A water-cooled motor spindle with a 100 mm round body has to be held on the vertical slide of a milling machine, and released for exchange without taking its holder off the slide.

Heights are measured up from the spindle's tool gauge line.

- The body is cylindrical from 114 to 355. Its axis stands 62 in front of the slide's face.
- The iron slide has six M8 threads, 80 to each side of the axis, at 195, 250 and 305, and two reamed 6 mm dowel holes 80 to each side at 223.
- A cover leaves 96 to each side of the axis and 73 in front of it. Screws must be reachable from the front.
- The cutter's tip, 70 below the gauge line, takes 400 N sideways. The spindle weighs 14.5 kg.
- Coolant splashes it, and it warms up with the motor.
- Yearly number: 120.

The section is the same all along, so this is a sawn length of extruded 6061-T6 profile, then milled flat under the feet, bored, slit and drilled. The profile has 1 mm to spare there, since an extruded face this wide can be some tenths of a millimetre out of flat, and would strain the bore when it is bolted down. At 140 mm it grips the body from 180 to 320, well inside its cylindrical part.

About 12 mm of metal surrounds the bore, and 20 on the right, where a 3 mm slit opens it. Three M8 screws across the slit close the clamp from the front, so the spindle comes out while the feet stay bolted. Nothing else carries its 14.5 kg, so it must be propped from below before these screws are loosened.

The feet are 18 thick and 184 wide. Cutting gives 400 N · 0.32 m = 128 N m about the middle screws. Over the 110 mm between the outer rows that is 1.2 kN, shared by two M8.

One dowel has a round hole. The other has a slot 7 x 6.02 pointing at the first, since aluminium grows more than the iron slide when warm.

CAD program (CadQuery, mm):

```python
"""Spindle clamp. x runs down the spindle, with the tool gauge line at x = 397, so a height in the brief is 397 - x.
z runs forward from the slide's face (UP below is forward), and y to the right of the spindle's axis."""

import cadquery as cq

RIGHT = (1, 0, 0)
UP = (0, 0, 1)

PITCH = {3: 0.5, 4: 0.7, 5: 0.8, 6: 1, 8: 1.25, 10: 1.5, 12: 1.75, 16: 2, 20: 2.5}
CLEAR = {3: 3.4, 4: 4.5, 5: 5.5, 6: 6.6, 8: 9, 10: 11, 12: 13.5, 16: 17.5}
SINK = {4: 7.5, 6: 11, 8: 14, 10: 17.5, 16: 26}
DOWEL_SLOT = (1, 0.02)                   # the slot for the second dowel of a pair: how much longer and wider than the pin
SPINDLE_D = 100
SPINDLE_OUT = 62
CLAMP_XS, CLAMP_FOOT, CLAMP_SIDES, CLAMP_HIGH, SLIT = (77, 217), (92, 18), (-62, 70), 124, 3
CLAMP_BOLTS = [(x, y) for x in (92, 147, 202) for y in (-80, 80)]
PINCH_BOLTS, PINCH_SEAT = [(x, 60) for x in (102, 147, 192)], 90
CLAMP_DOWELS = [(174, -80), (174, 80)]


def level(z):
    return cq.Workplane("XY", origin=(0, 0, z))


def tap(body, points, m, depth):
    """Blind threads, with the tap drill three pitches deeper."""
    body = body.pushPoints(points).hole(m, depth)
    return body.pushPoints(points).hole(round(m - PITCH[m] + 0.01, 1), depth + 3 * PITCH[m])


def dowel_seats(body, pair, d, depth):
    """A reamed hole and a milled slot for two ISO 2338 pins.
    The slot points at the first dowel, so that it clocks the piece and lets their distance vary."""
    longer, wider = DOWEL_SLOT
    body = body.pushPoints(pair[:1]).hole(d, depth)
    return body.pushPoints(pair[1:]).slot2D(d + longer, d + wider, 90).cutBlind(-depth)


def clamp_outline():
    (foot, thick), (left, right) = CLAMP_FOOT, CLAMP_SIDES
    return [(-foot, 0), (foot, 0), (foot, thick), (right, thick), (right, CLAMP_HIGH - 2), (right - 2, CLAMP_HIGH),
            (left + 36, CLAMP_HIGH), (left, CLAMP_HIGH - 36), (left, thick), (-foot, thick)]


x0, x1 = CLAMP_XS
clamp = (
    cq.Workplane("YZ", origin=(x0, 0, 0))
    .polyline(clamp_outline()).close()
    .extrude(x1 - x0)
    .edges("|X").fillet(1.5)
)

bore = (
    cq.Workplane(cq.Plane(origin=(x0, 0, SPINDLE_OUT), xDir=UP, normal=RIGHT))
    .circle(SPINDLE_D / 2)  # H7
    .extrude(x1 - x0)
)
clamp = clamp.cut(bore)
clamp = clamp.faces("<X").edges(cq.selectors.RadiusNthSelector(-1)).chamfer(0.5)

clamp = clamp.copyWorkplane(level(CLAMP_FOOT[1])).pushPoints(CLAMP_BOLTS).hole(CLEAR[8], CLAMP_FOOT[1])
clamp = dowel_seats(clamp, CLAMP_DOWELS, 6, CLAMP_FOOT[1])

clamp = (
    clamp.copyWorkplane(level(CLAMP_HIGH))
    .pushPoints(PINCH_BOLTS)
    .cboreHole(CLEAR[8], SINK[8], CLAMP_HIGH - PINCH_SEAT, CLAMP_HIGH - SPINDLE_OUT)
)
clamp = tap(clamp.copyWorkplane(level(SPINDLE_OUT)), PINCH_BOLTS, 8, 19)

slit = (
    cq.Workplane("XY")
    .box(x1 - x0, CLAMP_FOOT[0], SLIT, centered=(False, False, True))
    .translate((x0, 0, SPINDLE_OUT))
)
clamp = clamp.cut(slit)

result = clamp
```
